This piece is one end of a shelf trolley: two upright legs and the push handle. Heights are from the feet.

- Legs: parallel, 430 mm apart. Shelf rings of 28.4 mm bore slide on over the feet and need straight legs up to 645 mm.
- Shelf sleeves: bore 25.4 mm, with an inner rib of 1.4 mm radius standing 0.35 mm high. The rib must locate at 86 mm and at every 25 mm above, 21 places in all. Users must find equal heights on both legs.
- Castors: stem 22 mm across and 40 mm long, cross-bolted M6 at 23 mm, along the trolley.
- Handle: grip 700 to 890 mm up and at most 100 mm outside the leg axes, with 40 mm of hand room beyond the shelf, which reaches 17 mm out.

Loads are 300 N lengthwise at the grip with the top shelf at 586 mm, and 84.6 Nm with 800 N of compression in a leg at the bottom shelf. Use is indoors and damp. We need 8,000 a year, cheaply, and have no rolling equipment.

One tube from foot to foot gives legs and handle without a joint. S235 steel, chrome plated, is cheap and stands the damp. At 25.4 x 1.5 mm it fits the sleeves and leaves a 22.4 mm bore for the stem.

Four draw bends share one 62 mm radius, over twice the diameter. The upper part leans out 34 degrees, putting the grip 795 mm up and 75 mm out. The legs stay straight to 664 mm.

The ribs locate in round grooves of 1.5 mm radius, only 0.4 mm deep, so 1.1 mm of wall remains. There 84.6 Nm on a modulus of 457 mm³, with the 800 N, gives 195 MPa against a yield of 235. The push gives 69 MPa at the top shelf. A second groove 5 mm above the eighth and fifteenth lets users count.

With no rolling equipment, the grooves are milled after bending, measured from the feet so that both legs agree. The cross holes are 6.6 mm, and the feet are chamfered 0.5 mm to lead the rings on.

CAD program (FreeCAD, mm):

```python
"""End frame. One tube from foot to foot."""

from math import cos, radians, sin, tan
import FreeCAD as App
import Part
from FreeCAD import Vector

SPAN_Y = 430
TUBE_D = 25.4
TUBE_WALL = 1.5  # drawn smooth inside, for a standard 22 mm castor stem
LEG_L, BOW_SLANT, BOW_LEAN, BOW_R = 683, 135, 34, 62
GROOVE_FIRST, GROOVE_PITCH, GROOVES = 86, 25, 21
GROOVE_R, GROOVE_DEPTH = 1.5, 0.4  # round and shallow; cut after bending where a tube mill would roll it first
MARK_EVERY, MARK_ABOVE = 7, 5  # every seventh groove is doubled, to count by
BOLT_UP, BOLT_HOLE = 23, 6.6  # clearance for the M6 cross bolt
FOOT_EDGE = 0.5  # leads the feet through the collars
GROOVE_Z = [GROOVE_FIRST + k * GROOVE_PITCH for k in range(GROOVES)]
MARK_Z = [z + MARK_ABOVE for z in GROOVE_Z[MARK_EVERY::MARK_EVERY]]
GROOVE_RING = TUBE_D / 2 - GROOVE_DEPTH + GROOVE_R  # from the leg's axis to the groove's centre


def frame_points():
    """Feet and corners of the frame's centre line; the handle leans toward +x."""
    side = [(0, 0), (0, LEG_L), (BOW_SLANT * sin(radians(BOW_LEAN)), LEG_L + BOW_SLANT * cos(radians(BOW_LEAN)))]
    return [Vector(x, -SPAN_Y / 2, z) for x, z in side] + [Vector(x, SPAN_Y / 2, z) for x, z in reversed(side)]


def rounded_path(points, radius):
    """Wire through the points, with an arc at every corner."""
    edges = []
    last = points[0]
    for before, corner, after in zip(points, points[1:], points[2:]):
        u = (before - corner).normalize()
        v = (after - corner).normalize()
        half = u.getAngle(v) / 2
        start = corner + u * (radius / tan(half))
        middle = corner + (u + v).normalize() * (radius / sin(half) - radius)
        end = corner + v * (radius / tan(half))
        edges.append(Part.LineSegment(last, start).toShape())
        edges.append(Part.Arc(start, middle, end).toShape())
        last = end
    edges.append(Part.LineSegment(last, points[-1]).toShape())
    return Part.Wire(edges)


points = frame_points()
feet = [points[0], points[-1]]
path = rounded_path(points, BOW_R)
outside, bore = [
    path.makePipeShell([Part.Wire(Part.makeCircle(r, points[0]))], True, False)
    for r in (TUBE_D / 2, TUBE_D / 2 - TUBE_WALL)
]
foot_edges = [edge for edge in outside.Edges if edge.CenterOfMass.z < FOOT_EDGE]
frame = outside.makeChamfer(FOOT_EDGE, foot_edges).cut(bore)

grooves = [
    Part.makeTorus(GROOVE_RING, GROOVE_R, Vector(foot.x, foot.y, z))
    for foot in feet
    for z in GROOVE_Z + MARK_Z
]
bolt_holes = [
    Part.makeCylinder(BOLT_HOLE / 2, 2 * TUBE_D, Vector(-TUBE_D, foot.y, BOLT_UP), Vector(1, 0, 0))
    for foot in feet
]

result = frame.cut(grooves).cut(bolt_holes)
Part.show(result)
```
